A motor breaker, 54 mm wide with its side contact, clips onto this piece inside a plastic wall box, and the piece also ties the box's earth terminal to the breaker's mounting. The breaker needs the 35 x 7.5 top-hat profile of EN 60715. Taking the profile's centre on the box floor as datum, x along its length, four plastic studs of 4 mm stand on 44 x 14 and will be melted into heads 7 wide and 2 high. The earth terminal is a brass bar 8 wide and 28 long, lying across at x = 33 with its underside 1 mm above the floor, and is clamped by an M4 clinch stud through its middle. The box wall stands at x = 41. The earth joint must be metal to metal and stay tight in damp air. Yearly need: 20,000.

One strip can do both jobs. Cut lengths of standard rail would need a separate earth link, so this is stamped from 1 mm galvanised DX51D in a progressive die: pierce, notch the tongue, fold the lips, fold the sides, cut off.

The profile is 54 long, to match the breaker with its contact. Its web lies flat on the floor and runs on at one end as a tongue 20 wide, ending at x = 39, 2 mm short of the wall. The brass bar sits directly on that tongue. A 4 mm hole at x = 33 takes the clinch stud, so stud and nut squeeze only metal.

Four 4.2 holes drop over the plastic studs with 0.1 around each. On their 14 mm spacing the 7 mm heads reach 10.5 from the centre line, inside the channel's 12.5. Bends have a 0.8 inside radius, and the tongue's inner corners are rounded by 1.

The model, in FreeCAD:

```python
"""Rail."""

import FreeCAD as App
import Part
from FreeCAD import Vector

RAIL_W, RAIL_H, TROUGH, RAIL_T, RAIL_BEND = 35, 7.5, 27, 1, 0.8
RAIL_L = 54
STAKE_GRID = (44, 14, 2, 2)
STAKE_D = 4
RAIL_HOLE = STAKE_D + 0.2
EARTH_TAB_W, EARTH_TAB_END = 20, 39
PE_X = 33
STUD_D = 4


def edges_at(shape, x, y, z):
    """Edges centred at (x, y, z) and (x, -y, z)."""
    centres = (Vector(x, y, z), Vector(x, -y, z))
    return [e for e in shape.Edges if any(e.CenterOfMass.distanceToPoint(c) < 1e-4 for c in centres)]


y, lip = TROUGH / 2, RAIL_H - RAIL_T
half = [(y, 0), (y, lip), (RAIL_W / 2, lip), (RAIL_W / 2, RAIL_H),
        (y - RAIL_T, RAIL_H), (y - RAIL_T, RAIL_T)]
hat = half + [(-a, b) for a, b in reversed(half)]
points = [Vector(-RAIL_L / 2, a, b) for a, b in hat]
rail = Part.Face(Part.makePolygon(points + points[:1])).extrude(Vector(RAIL_L, 0, 0))
for corner, r in (((y, 0), RAIL_T), ((y - RAIL_T, RAIL_H), RAIL_T), ((y, lip), 0), ((y - RAIL_T, RAIL_T), 0)):
    rail = rail.makeFillet(RAIL_BEND + r, edges_at(rail, 0, *corner))

# tongue under the PE terminal
tongue = Part.makeBox(EARTH_TAB_END, EARTH_TAB_W, RAIL_T, Vector(0, -EARTH_TAB_W / 2, 0))
rail = rail.fuse(tongue).removeSplitter()
rail = rail.makeFillet(RAIL_T, edges_at(rail, RAIL_L / 2, EARTH_TAB_W / 2, RAIL_T / 2))

dx, dy, nx, ny = STAKE_GRID
holes = [Part.makeCylinder(RAIL_HOLE / 2, RAIL_T, Vector((i - (nx - 1) / 2) * dx, (j - (ny - 1) / 2) * dy, 0))
         for i in range(nx) for j in range(ny)]
holes.append(Part.makeCylinder(STUD_D / 2, RAIL_T, Vector(PE_X, 0, 0)))

result = rail.cut(holes)
Part.show(result)
```
